This is the moving half of a vent valve that holds back a compressor pump's air, up to 250 psi and 150 °C. It carries a PTFE ring (9.6 mm outside, 3.2 mm hole, 2 mm thick) that shuts flat on the rim of a 7 mm hole, and if the ring sinks by 0.3 mm, metal should take the load. Measured from that seat, it slides in a 13.2 mm bore that opens to 14.3 mm at 4.2 mm. A 3 mm rod pushes it through the ring at 2.0 mm and moves it 1.5 mm, and a spring (8 mm outside, 5.8 mm inside, 31 to 39 N) bears on its back at 3.5 mm. A fitting with an 11 mm mouth, narrowing to 8.5 mm, begins at 6.0 mm. At least 25 mm² of air must pass along its sides; 30,000 a year.

A hexagon in a round bore guides and lets air by at once, so the poppet is cut from 7/16 inch C360 bar with no milling. Its corners are skimmed to 12.8 mm, 0.2 mm clear of the bore on each side, and the six flats leave about 30 mm².

The front recess is 9.5 mm across, a 0.1 mm press fit on the ring, and walls it in against creep. It is 1.7 mm deep, so the ring stands 0.3 mm proud and the brass rim meets the seat once the ring has sunk that far. The recess floor, 1.5 mm thick, takes the rod's push, so the PTFE does not carry it.

The head is 3.2 mm long. Behind it a 5.4 mm spigot with a chamfered end centres the spring, and enters the fitting's mouth when the valve opens.

The part in FreeCAD (millimetres):

```python
"""Poppet. z = 0 is the rim round the seal."""

import math

import FreeCAD as App
import Part
from FreeCAD import Vector

EDGE = 0.3
START = 0.7
HEX_CHAMFER = 20  # angle
POPPET_HEX, POPPET_CORNERS, POPPET_HEAD = 11.11, 1.15, 3.2  # its corners guide it, and the air passes its flats
POPPET_SPIGOT, POPPET_L, POPPET_RECESS = 5.4, 4.7, 9.5
SEAL_H = 2
SEAL_PROUD = 0.3


def turned(*points):
    """A round feature from half its section: (diameter, place along the axis), closed on the axis."""
    outline = [(0, points[0][1]), *[(d / 2, z) for d, z in points], (0, points[-1][1])]
    wire = Part.makePolygon([Vector(0, r, z) for r, z in outline + outline[:1]])
    return Part.Face(wire).revolve(Vector(0, 0, 0), Vector(0, 0, 1), 360)


def hex_prism(flats, height):
    """A hexagonal prism on z = 0, with two corners on the x axis."""
    radius = flats / 2 / math.cos(math.radians(30))
    angles = [math.radians(60 * i) for i in range(6)]
    corners = [Vector(radius * math.cos(a), radius * math.sin(a), 0) for a in angles]
    return Part.Face(Part.makePolygon(corners + corners[:1])).extrude(Vector(0, 0, height))


def hex_outline(flats, z0, z1, skimmed):
    """A hexagon's turned outline: corners skimmed, and chamfered on both faces."""
    corners = flats * skimmed
    drop = (corners - flats + EDGE) / 2 * math.tan(math.radians(HEX_CHAMFER))
    return [(flats - EDGE, z0), (corners, z0 + drop), (corners, z1 - drop), (flats - EDGE, z1)]


head = hex_prism(POPPET_HEX, POPPET_HEAD).common(turned(*hex_outline(POPPET_HEX, 0, POPPET_HEAD, POPPET_CORNERS)))
spigot = turned((POPPET_SPIGOT, POPPET_HEAD), (POPPET_SPIGOT, POPPET_L - START), (POPPET_SPIGOT - 2 * START, POPPET_L))
recess = Part.makeCylinder(POPPET_RECESS / 2, SEAL_H - SEAL_PROUD)

result = head.fuse(spigot).cut(recess)
Part.show(result)
```
